With its water tank full and its mops wet, a robot vacuum is heavy behind its wheels and rocks back as it speeds up. It needs at least 200 g more at the nose, over the caster, 128 mm ahead of the axle.

Datum: the caster's axis, on the flat seat of the chassis; y points backward.
- A sleeve 13 mm across stands on the axis, 11.6 mm high. The caster's screw on top of it reaches 15 mm and must stay within reach.
- Two screw bosses, 6.2 mm across and 15.9 mm high, at x ±16. Their screws take washers 9 mm across.
- Free room: x ±33, y −14 to +27, and 24.6 mm up to a circuit board, less 5 mm for air over the screw heads.
- Damp air; 50,000 a year.

The bosses set the height. The block must stand proud of them, so that the washers clamp the block and not the bosses. At 16 mm it would do so by only 0.1 mm, which is too little: a pressed height and a moulded boss each vary by 0.1 mm or more, so some blocks would end below their bosses and rattle. So the block is 16.3 mm high. That is 0.4 mm more than the bosses, and lets each of the two heights err by nearly 0.2 mm. Washers and heads add 3.2 mm, and so stay 5.1 mm below the board.

The rest is area. A plate of 64 × 36 mm, from y −13 to +23, fills the room with 1 mm to spare at the front, where the weight works best. Less its holes that is 33.6 cm³, and at 6.8 g/cm³ it weighs 228 g.

Pressed and sintered steel suits this shape: one constant section with three holes straight through, so a plain die and three core rods make it, and no machining follows. Its pores cost a little density, which the room allows. Blackening slows rust.

The 14 mm hole clears the caster's sleeve and leaves its screw open from above. The two 7 mm holes slip over the bosses with 0.4 mm all round, yet stay smaller than the washers.

The model, in CadQuery:

```python
"""Counterweight. Keeps the centre of mass 10 mm ahead of the axle with a full tank, wet mops and a full bin; without it the robot rocks back as it speeds up."""

import cadquery as cq

WEIGHT_H, WEIGHT_X = 16.3, 16  # the counterweight over the caster: high (0.4 more than the chassis' bosses), its screws

SIDES = (1, -1)  # the robot's left, and its right

weight = (
    cq.Workplane("XY")
    .center(0, 5)
    .rect(64, 36)
    .extrude(WEIGHT_H)
    .edges("|Z")
    .fillet(4)
)
weight = weight.cut(cq.Workplane("XY").circle(14 / 2).extrude(WEIGHT_H))
weight = weight.cut(
    cq.Workplane("XY")
    .pushPoints([(s * WEIGHT_X, 0) for s in SIDES])
    .circle(7 / 2)
    .extrude(WEIGHT_H)
)

result = weight
```
